This part joins the knob of a hand stamp to the print head and guides it up and down. Heights are from the top face of the head's carrier, at rest. The carrier is 2 mm thick with a 4.6 mm square hole. A fixed guide of 8.0 mm bore reaches from 3.5 to 15.5 mm. Below it lies a lock slide, 1 mm thick, with its underside at 2.5 mm; this underside also ends the upward travel. The slide's keyhole is 8.4 mm round and narrows to a 6.7 mm slot, which must catch and hold the head 23 mm down against 34 N of spring. Full travel is 24.6 mm, also when locked. The knob seats at 63.3 mm and has an M5 hole 9.5 mm deep, threaded above its first 1.2 mm. It is screwed on from above, and may be pushed with 150 N as far as 19.5 mm off the axis. Yearly need: 30,000.

A long shank with one collar and a thread suits cold heading, so I use C10C wire, with the M5 thread rolled and the whole nickel plated. Heading can't form the lock neck, which has thicker shank on both sides, so that is turned before plating. The shank is 7.9 mm, which leaves 0.1 mm in the guide. A flange of 10.4 mm, 2.5 mm high, seats on the carrier and stops under the slide, overlapping its round hole by 1 mm, except where the slot leaves it.

The lock neck is 6.4 mm in diameter and begins at 2.5 + 23 = 25.5 mm. It is 2.9 mm long: 1 mm for the slide, 1.6 mm for the travel left when locked, and 0.3 mm to spare, so a push never loads the slide. If the neck took the whole off-centre moment, it would see 150 × 19.5 / 25.7 = 114 MPa, which the steel bears. The M5 stud is thinner, so there the knob's seat on the shoulder must take the tilt; that joint is to be tested.

The lower end is a 4.5 mm square tenon, riveted over to a 7 mm head, so the plunger can't turn while the knob is screwed on.

The model, in CadQuery:

```python
"""Plunger."""

import cadquery as cq

STROKE, SHAFT_Z = 24, 35  # the type meets the paper after this stroke
OVERTRAVEL = 0.6  # left between knob and fixed guide then, so that the hand's force goes into the print
M5 = 5
LOOSE = 0.1  # comes off the shank's diameter, so that it slides in the guide
FRAME_H = 69.5
BAR_Z = 65
COLLAR_H = 3
PLUNGER_D = 8
FLANGE_D, TENON, PEEN_D, PEEN_H, STUD_L, NECK_D = 10.4, 4.5, 7, 0.8, 8, 6.4
KNOB_RIM = FRAME_H + COLLAR_H + STROKE + OVERTRAVEL
BORE_H = 28
INSERT_PROUD = 0.3
ROOF_Z = KNOB_RIM + BORE_H
LOCK_T = 1
LOCK_AT = 23
NECK_W = STROKE + OVERTRAVEL - LOCK_AT + LOCK_T + 0.3  # a push on the locked knob doesn't reach the slide
YOKE_T = 2
YOKE_TOP = 26.5

YOKE_Z = SHAFT_Z + YOKE_TOP  # the plunger's origin
FLANGE_H, SHOULDER_H = BAR_Z - LOCK_T - YOKE_Z, ROOF_Z - INSERT_PROUD - YOKE_Z
NECK_H = FLANGE_H + LOCK_AT


def plunger_blank(tenon_length):
    r = (PLUNGER_D - LOOSE) / 2  # with room for its plating
    return (
        cq.Workplane("XZ")
        .polyline([(0, 0), (FLANGE_D / 2, 0), (FLANGE_D / 2, FLANGE_H), (r, FLANGE_H), (r, NECK_H), (NECK_D / 2, NECK_H),
                   (NECK_D / 2, NECK_H + NECK_W), (r, NECK_H + NECK_W), (r, SHOULDER_H), (M5 / 2, SHOULDER_H),
                   (M5 / 2, SHOULDER_H + STUD_L), (0, SHOULDER_H + STUD_L)])
        .close()
        .revolve(360, (0, 0, 0), (0, 1, 0))
        .copyWorkplane(cq.Workplane("XY"))
        .rect(TENON, TENON)  # square, so that the knob can be screwed on
        .extrude(-tenon_length)
    )


result = (
    plunger_blank(YOKE_T)
    .copyWorkplane(cq.Workplane("XY", origin=(0, 0, -YOKE_T)))
    .circle(PEEN_D / 2)
    .extrude(-PEEN_H)
)
```
